We need the seal between a servo motor's rear bracket and its encoder cover, to IP55, with air inside at up to about 100 °C.

The bracket's face is centred on the motor axis and is 119.3 mm square, with each corner cut back so that the four arms are 75.3 mm wide, and a 59.1 mm radius bulging into the cut corners. The cover's outline is 0.4 mm larger all round. It bears on a rim 3 mm wide, and on four columns, 8.8 mm wide, round its screws. The columns reach inward to 53.6 mm from the axis. A 6 mm pin passes from each column into the bracket at (-53.5, 22.5), repeated every 90°. These pins stop the faces 0.8 mm apart. The bracket's face also has four open sinks for tie screws, 9.5 mm wide, at (53.5, 31.5) and every 90°; they leave 1.4 mm of face to the edge. Eight cored pockets open in it too, 7.5 mm wide at (53.5, -30.5) and 4.5 mm wide at (55, 22.5), each repeated every 90°; they leave 2.4 mm. At the top (+Y), a flat milled for the cable gland takes 0.3 mm off the edge over a width of 37 mm. Keep the middle clear to 86 mm diameter for the encoder and its wires. Yearly need: 10,000.

The pins fix the gap at 0.8 mm, so thickness sets the squeeze: 1 mm sheet is pressed by a fifth, however hard the screws are tightened. Nitrile suits splashed water and oil at this temperature. The part is flat with one thickness, so a steel-rule die cuts it from sheet and no mould is needed.

The outside follows the bracket's edge, except at the gland's flat, where it stands 0.3 mm over. Inside I don't follow the 3 mm rim, since a strip that narrow would twist in the fitter's hands. A plain 103 mm bore leaves a broad, stable ring. It lies 2.1 mm inside the columns, so each is supported over its whole end, and it keeps 3.5 mm of rubber between the bore and each pin hole. The four 6 mm holes fit the pins, which keep the gasket centred. The rubber covers the sinks and pockets, but beside the tie screws' sinks the rim presses only the outer 1.4 mm of it on the bracket, against 2.3 to 2.6 mm elsewhere. The pressed band stays unbroken, but is at its weakest there.

The part in CadQuery (millimetres):

```python
"""Cover gasket."""

import math
import cadquery as cq

FLANGE = 120
REAR_L = 20.5
ARM_W, BULGE_R, EDGE_R, HOLLOW_R = 76, 59.5, 3, 4
DRAFT = 1
CAST_R = 1.5
GASKET_T = 1
GASKET_BORE = 103
COVER_SCREW_XY = (-53.5, 22.5)
LOCATOR_D = 6


def polar(r, angle):
    return r * math.cos(math.radians(angle)), r * math.sin(math.radians(angle))


def turned(point, angle):
    """The point turned about the motor axis."""
    c, s = polar(1, angle)
    return point[0] * c - point[1] * s, point[0] * s + point[1] * c


def pinwheel(point):
    return [turned(point, angle) for angle in (0, 90, 180, 270)]


def lean(height, angle=DRAFT):
    return height * math.tan(math.radians(angle))


def axis_distance(edge):
    center = edge.Center()
    return math.hypot(center.x, center.y)


def body(height, inset=0):
    """The square body with its four corners relieved for the mounting bolts."""
    return (
        cq.Workplane("XY")
        .rect(FLANGE - 2 * inset, ARM_W - 2 * inset)
        .extrude(height)
        .union(cq.Workplane("XY").rect(ARM_W - 2 * inset, FLANGE - 2 * inset).extrude(height))
        .union(cq.Workplane("XY").circle(BULGE_R - inset).extrude(height))
        .edges("|Z")
        .filter(lambda e: axis_distance(e) < BULGE_R + 1)
        .fillet(HOLLOW_R + inset)
        .edges("|Z")
        .filter(lambda e: axis_distance(e) > BULGE_R + 5)
        .fillet(max(EDGE_R - inset, CAST_R))
    )


COVER_SCREWS = pinwheel(COVER_SCREW_XY)

gasket = (
    body(GASKET_T, lean(REAR_L))
    .faces(">Z")
    .workplane(origin=(0, 0, 0))
    .hole(GASKET_BORE)
    .pushPoints(COVER_SCREWS)
    .hole(LOCATOR_D)
)

result = gasket
```
